Two identical covers close the long sides of a ward cart's base. One shows the main switch, the other the charge socket. With 20 carts a year, that makes 40.

Seen from outside, x runs right from the cart's middle; heights are from the floor.
- The base is 570 mm wide. Cover the frame from the deck's underside at 188 mm down to its posts' ends at 70 mm, but leave 50 mm free above the floor.
- Posts have M5 threads at x ±269, heights 86 and 143.
- Tyres run 7 mm behind the posts' outer plane, so nothing may grow inward. Outward, the deck's edge stands 31 mm beyond that plane.
- Switch and socket sit on a plate behind the cover, centred at x 171, height 118. The larger bezel is 31 x 25 mm. The plate takes M3 screws 22 mm left and 16 mm up, and 22 mm right and 16 mm down.
- Trolleys and mops knock it; no screw head may stand out.

Flat, knocked about and only 40 a year: this suits a painted board cut on the router, with no tool to pay for. I take 6 mm plywood, 570 x 123 mm. Its lower edge is at 65 mm, which hides the posts' ends by 5 mm and leaves more than the 50 mm asked for cleaning.

The thickness follows from the screws. An M5 countersunk head needs an 11.2 mm sink, 2.85 mm deep down to the 5.5 mm hole, and 3.15 mm of wood remains under it. The inner face lies flat on the posts and the board has no ribs, so the tyres keep their 7 mm.

The window is 33 x 27 mm, 1 mm larger than the switch's bezel on every side, with 3 mm corner radii that a small cutter can leave. The two plate screws are countersunk as well. Both covers have the window in the same place, so one program cuts them all.

CAD program (build123d, mm):

```python
"""End skirt. It lies flat, outer face up: y = 0 is its lower edge, 65 mm above the floor, and z = 0 its inner face."""

from build123d import *

BASE_W = 570
SKIRT_Z, SKIRT_T = 65, 6
DECK_Z, PLY = 200, 12  # the deck's top face and thickness
FRAME_TOP = DECK_Z - PLY
SKIRT_H = FRAME_TOP - SKIRT_Z
WINDOW_X, WINDOW_Z, WINDOW_W, WINDOW_H, WINDOW_R = 171, 118, 33, 27, 3
PLATE_SCREWS = [(-22, 16), (22, -16)]
TUBE = 20
POST_X = BASE_W / 2 - SKIRT_T - TUBE / 2
END_SCREW_Z = (86, 143)
CLEAR = {3: 3.4, 4: 4.5, 5: 5.5}
SINK = {3: 6.72, 4: 8.96, 5: 11.2}  # ISO 10642
UP = (0, 0, 1)
SIDES = (-1, 1)
WINDOW = (WINDOW_X, WINDOW_Z - SKIRT_Z)
END_SKIRT_SCREWS = [(s * POST_X, z - SKIRT_Z) for s in SIDES for z in END_SCREW_Z]
WINDOW_SCREWS = [(WINDOW[0] + x, WINDOW[1] + y) for x, y in PLATE_SCREWS]


def on(point, outward):
    """The place of a hole or fastener on a face."""
    return Plane(origin=point, z_dir=outward).location


def level(spots, z, outward=UP):
    return [on((x, y, z), outward) for x, y in spots]


with BuildPart() as skirt:
    Box(BASE_W, SKIRT_H, SKIRT_T, align=(Align.CENTER, Align.MIN, Align.MIN))
    with BuildSketch():
        with Locations(WINDOW):
            RectangleRounded(WINDOW_W, WINDOW_H, WINDOW_R)
    extrude(amount=SKIRT_T, mode=Mode.SUBTRACT)
    for spots, d in ((END_SKIRT_SCREWS, 5), (WINDOW_SCREWS, 3)):
        with Locations(*level(spots, SKIRT_T)):
            CounterSinkHole(CLEAR[d] / 2, SINK[d] / 2, SKIRT_T, 90)

result = skirt.part
```
